A flat linear motor has a row of magnets that hangs under a moving aluminium plate, facing coils without iron. This part carries the row and closes its magnetic circuit.

- Magnets: 17 blocks, 13 × 35 × 5 mm, alternating poles, glued at 14.25 mm spacing, centred on the part. Neighbours attract each other while the glue sets.
- The coil face lies 9.6 mm below the plate's seat; keep at least 0.5 mm of air.
- Pocket in the plate: 250 × 38 mm.
- Fourteen M3 screws come down through the plate at x = 0, ±37.5, ±75 and ±112.5 mm, y = −11 and 9 mm from the part's centre. They reach 3.2 mm past the seat.
- Damp air and alcohol wipes.
- Quantity: 200 a year.

It must conduct flux, so it is mild steel, nickel plated against rust. The height leaves 9.6 − 5 − 0.6 = 4 mm behind the magnets. That is enough: a magnet working near 0.8 T sends half its width sideways, and 0.8 × 6.5 / 4 = 1.3 T is below saturation. The 3.2 mm of screw also ends inside the steel and cannot lift a magnet.

The blank is 248 × 36 mm, 1 mm clear of the pocket all round. I start it 4.5 mm thick and mill 17 seats 0.5 mm deep and 13.25 mm wide. The ribs left between them are 1 mm wide and hold the spacing while the glue sets, so the fitter needs no spacers. The ribs stay far below the magnet faces and do not touch the air gap. The M3 threads go right through, which is simple to tap.

CAD program (CadQuery, mm):

```python
"""X yoke. The magnets sit at z = 0 and hang below it; the plate's seat is at z = 4."""

import cadquery as cq

OUT = 300  # beyond every edge
POLE = 14.25
X_POLES = 17
MAGNET, MAGNET_PLAY, RIB_H = (13, 35, 5), 0.25, 0.5  # ribs on the yoke space the magnets
YOKE_T = 4
X_YOKE = (248, 36)
X_YOKE_SCREWS = [(37.5 * i, v) for i in range(-3, 4) for v in (-11, 9)]
TOP_Z = 58


def magnet_row(poles):
    return [((i - (poles - 1) / 2) * POLE, 0) for i in range(poles)]


size = X_YOKE
screws = X_YOKE_SCREWS
poles = X_POLES

plate = (
    cq.Workplane("XY")
    .workplane(offset=-RIB_H)
    .rect(*size)
    .extrude(YOKE_T + RIB_H)
    .edges("|Z")
    .fillet(2)
    .faces(">Z")
    .workplane(origin=(0, 0, 0))
    .pushPoints(screws)
    .hole(3)  # M3
)

magnets = (
    cq.Workplane("XY")
    .pushPoints(magnet_row(poles))
    .rect(MAGNET[0] + MAGNET_PLAY, OUT)
    .extrude(-TOP_Z)
)

result = plate.cut(magnets)
```
